We need the ring that parts the two bearings of a slicing knife's spindle. The spindle turns at 3,000 rpm.

Both bearings are 6001: 12 mm bore, 28 mm outside, 8 mm wide. The inner rings are 17.1 mm in outside diameter, and the outer rings begin at 17.5 mm. Measured from the housing's shoulder, a cap closes the seat at 23.1 mm. The outer rings should have 0.1 mm of end play between shoulder and cap. A nut M12×1, set to 20 N m, clamps both inner rings and your part against a shoulder on the spindle, which measures 12.01 mm.

The cartridge is sealed and warm. Yearly need: 200.

Length is the size that counts: 23.1 less 0.1 of play less two bearings of 8 mm leaves 7.0 mm. A longer ring would use up the play and load the balls, and a shorter one would let the blade float.

The nut clamps with about 20 / (0.2 × 0.012) = 8.3 kN. A tube of 15.9 mm outside and 1.8 mm wall has 80 mm² of face, so it carries 104 MPa, which 304 takes. Its outside is 0.6 mm a side within the inner rings and can't touch the outer ones. Its bore leaves 0.13 mm a side round the spindle.

I have it bored, faced and parted off from tube of 2.1 mm wall in the lathe, then faced to length on the other end. A bore straight from stock won't do: a tube's wall may be out by 10%, which on 1.8 mm is 0.18 mm and more than the gap round the spindle. Ends out of square would bend the spindle under that clamp and make the blade run out, so a sawn face won't do.

CAD program (CadQuery, mm):

```python
"""Bearing spacer. z runs along the spindle toward the blade, and the housing's shoulder lies at z = 136."""

import cadquery as cq

SEAT_6001 = (12.01, 27.98, 8)
SEAT_S = 136
SHOULDER_S = 159
BEARING_SPACER = (15.875, 1.8)
SPACER_S = (SEAT_S + SEAT_6001[2], SHOULDER_S - SEAT_6001[2])

d, wall = BEARING_SPACER

result = (
    cq.Workplane("XY", origin=(0, 0, SPACER_S[0]))
    .circle(d / 2)
    .circle(d / 2 - wall)
    .extrude(SPACER_S[1] - SPACER_S[0])
)
```
